A bench mixer shakes 15 upright capped tubes. Their feet run round a 4 mm circle at up to 2,500 rpm, while this part, under a clamped plate, keeps the caps in place. Positions are from the middle of the plate's underside, x along its length.

- The plate is flat aluminium, 386 × 190 mm. Each corner is cut straight from (143, 95) to (193, 58); the part may not stand out past it.
- Caps are 35 mm across, five by three at 45 × 48 mm pitch, and press in 10 mm. Their heights vary slightly.
- In other racks, tubes may stand anywhere on a centred 282 × 180 mm area, which orbits with a 2 mm radius.
- Clamping presses with up to 100 N in all.
- Flush screw heads start at x = ±150.4 and must stay accessible.
- The raised plate swings across a post whose top is 27 mm below its underside.
- 4 to 40 °C, wiped with 70% ethanol.
- 600 a year.

Each cap has to stay in place yet tilt a little as its foot circles, and the tubes vary slightly in height. Soft foam allows both. A plain block needs no mould, so it is sawn from slab and only its corners are trimmed on the router.

At 25 mm thick, the foam is squeezed by 10 / 25 = 40% under a cap and keeps 15 mm between cap and plate. It also passes 2 mm over the post. Each cap gets 100 / 15 = 6.7 N on 962 mm², or 7 kPa, so the grade should give about 40% at that pressure. This and its resistance to ethanol are to be tested.

The 298 mm length ends 1.4 mm short of the screw heads, and the 186 mm width lies 2 mm inside the plate's long edges. Together they cover the whole orbiting area. Square corners would stand 2 mm out past the plate's cut corners; trimmed by 8 × 6 mm, they lie almost 3 mm inside. The upper face is left plain for adhesive.

The part in build123d (millimetres):

```python
"""Top pad. The origin is the middle of its lower face, 25 mm below the plate's underside."""

from build123d import *

TOP_PAD_L, TOP_PAD_W, TOP_PAD_T, TOP_PAD_CUT = 298, 186, 25, (8, 6)


def cut_corners(length, width, cut):
    with BuildSketch() as outline:
        x, y = length / 2, width / 2
        half = [(x, y - cut[1]), (x - cut[0], y), (cut[0] - x, y), (-x, y - cut[1])]
        Polygon(*half, *[(u, -v) for u, v in half[::-1]], align=None)
    return outline.sketch


with BuildPart() as pad:
    extrude(cut_corners(TOP_PAD_L, TOP_PAD_W, TOP_PAD_CUT), TOP_PAD_T)

result = pad.part
```
